When an electrician pushes a screwdriver into the back of our sensor unit, a terminal is driven forwards with up to 60 N. Design the part that stops it, so that the load never reaches the circuit boards.

Datum: the plane of the terminal roofs, z forwards, x from the unit's centreline, mm.

- Three live terminals, each 9 wide, at x −12.6, 0 and 12.6, cover y −0.8 to 10. The case block between them lies 0.8 lower. From each terminal a solder pin, 1.4 wide, rises to the power board at y −2 to −1.2.
- The case is 37.2 wide inside at this level. Its side walls have windows at y 6.9, 3.9 wide, with upper edges at z 11.55; the wall's inner face there is at x ±18.7.
- The power board's back is at z 3.4, for y below 3.
- The sensor board's back is at z 13.3 and needs a seat near y 5.5. Posts in front of the board leave it 0.15 of play.

V-0 plastic, dry rooms, 200,000 a year.

The push has to end in the case walls, so the part is a plate with a latch at each side. PBT-GF30 V0 is stiff enough to hold three terminals with one 1.6 mm plate, 36.6 x 10 mm. Its front stays 1.8 mm behind the power board.

Two pawls, 1.4 mm thick, rise to the windows and catch about 0.6 mm deep with square faces. A push on an outer terminal loads the nearer one with about 60 x (12.6 + 19) / 38 = 50 N, so their roots are filleted by 0.5 mm. Their strength is to be proved on samples.

A wall across the plate at y 5.5 stiffens it and rises to z 12.9 as the sensor board's seat. It stops short of the pawls, which leaves them free to spring. The pawls catch only after 11.55 - 11.35 = 0.2 mm, and the sensor board has 0.15 mm: a wall up to the board's back, at z 13.3, would press the board against its posts before the case takes the push. So the wall ends 0.4 mm behind the board, which leaves 0.4 + 0.15 - 0.2 = 0.35 mm for flexing. The price is a looser seat: the board has 0.4 + 0.15 = 0.55 mm of play there, and its fit is to be tried on samples. Some of the push still reaches the power board, as a pushed terminal's pin drives it forwards by the 0.2 mm and the flexing. That board must stay free to follow, and the solder joints are to be proved on samples at 60 N. Two ribs, 1.2 mm wide and 0.8 mm deep, stand in the gaps between the live roofs. Side cores form the barbs.

The model, in OpenSCAD:

```openscad
// Retainer. The terminal roofs, z 0 in the brief, lie at ROOF_Z = -19.4 here; x and y are the same.

$fn = 96;

WALL = 1.2;
PLAY = 0.2;
DRAFT = 0.6;
BARB_H = 1.7;
HOOK_W = 3.5;
LATCH = 0.15;
STRIP_T = 0.8;
CELL_L = 9.2;
ROOF_Z = -19.4;
RETAINER_T = 1.6;
PAWL_X = 18.4;
PAWL_Y = 6.9;
PAWL_Z = -8;
PAWL_T = 1.4;
PAWL_BARB = 0.9;
BOARD_W = 36.6;
SENSOR_BOARD_Z = -6.1;
SEAT_GAP = 0.4;  // the wall ends this far behind the sensor board, so that the pawls catch first
POST_Y = [-30.6, 5.5];
TERMINAL_Y = 9.2;
TERMINAL_PITCH = 12.6;
CORNER_R = 0.5;
ROOT_R = 0.5;
eps = 0.01;

y = [TERMINAL_Y - CELL_L, TERMINAL_Y + STRIP_T];
root = ROOF_Z + RETAINER_T;
top = PAWL_Z + LATCH - PLAY;
length = y[1] - y[0];
middle = (y[0] + y[1]) / 2;

module trapezoid(w, h, draft) {
    inset = h * tan(draft);
    polygon([[-w / 2, 0], [w / 2, 0], [w / 2 - inset, h], [inset - w / 2, h]]);
}

// Fills the corner between a floor along +x and a face that leans back by draft
module root_fillet(draft) {
    reach = ROOT_R * tan((90 - draft) / 2);
    steps = $fn / 4;
    polygon(concat(
        [for (i = [0:steps])
            let (a = 180 + draft + (90 - draft) * i / steps)
            [reach + ROOT_R * cos(a), ROOT_R + ROOT_R * sin(a)]],
        [[reach, -eps], [-ROOT_R, -eps], [-ROOT_R, ROOT_R - ROOT_R * sin(draft)]]
    ));
}

// A block that narrows upward; the given x sides (-1, 1) get a fillet on a floor at height floor_z
module drafted(size, h, draft, sides = [], floor_z = 0) {
    intersection() {
        rotate([90, 0, 0])
            linear_extrude(size[1] + 2 * eps, center = true) {
                trapezoid(size[0], h, draft);
                for (s = sides)
                    scale([s, 1])
                        translate([size[0] / 2 - floor_z * tan(draft), floor_z])
                            root_fillet(draft);
            }
        rotate([90, 0, 90])
            linear_extrude(size[0] + 4 * ROOT_R, center = true)
                trapezoid(size[1], h, draft);
    }
}

module plate() {
    hull()
        for (sx = [-1, 1], sy = [-1, 1])
            translate([sx * (BOARD_W / 2 - CORNER_R), sy * (length / 2 - CORNER_R), 0])
                cylinder(h = RETAINER_T, r1 = CORNER_R, r2 = CORNER_R - RETAINER_T * tan(DRAFT));
}

// ribs between the poles
module ribs() {
    for (s = [-1, 1])
        translate([s * TERMINAL_PITCH / 2, 0, 0])
            mirror([0, 0, 1])
                drafted([WALL, length], STRIP_T, DRAFT);
}

// A wall stiffens it and seats the sensor board; two pawls lead the push of wires and screwdriver into the case
module wall() {
    translate([0, POST_Y[1], root - eps])
        drafted([2 * (PAWL_X - PAWL_T - WALL), 1.4], SENSOR_BOARD_Z - SEAT_GAP - root + eps,
                DRAFT, sides = [-1, 1], floor_z = eps);
}

// A barb toward +x: it holds an edge at its top, and has its lead-in below.
module barb() {
    rotate([90, 0, 0])
        linear_extrude(HOOK_W, center = true)
            polygon([[-0.4, 0], [PAWL_BARB, 0], [PAWL_BARB, -0.4], [-0.1, -BARB_H], [-0.4, -BARB_H]]);
}

module pawl() {
    translate([PAWL_X, PAWL_Y, ROOF_Z]) {
        translate([-PAWL_T / 2, 0, 0])
            drafted([PAWL_T, HOOK_W + 2 * PLAY], top - ROOF_Z, 0.5, sides = [-1], floor_z = RETAINER_T);
        translate([0, 0, top - ROOF_Z])
            barb();
    }
}

module retainer() {
    union() {
        translate([0, middle, ROOF_Z]) {
            plate();
            ribs();
        }
        wall();
        pawl();
        mirror([1, 0, 0]) pawl();
    }
}

retainer();
```
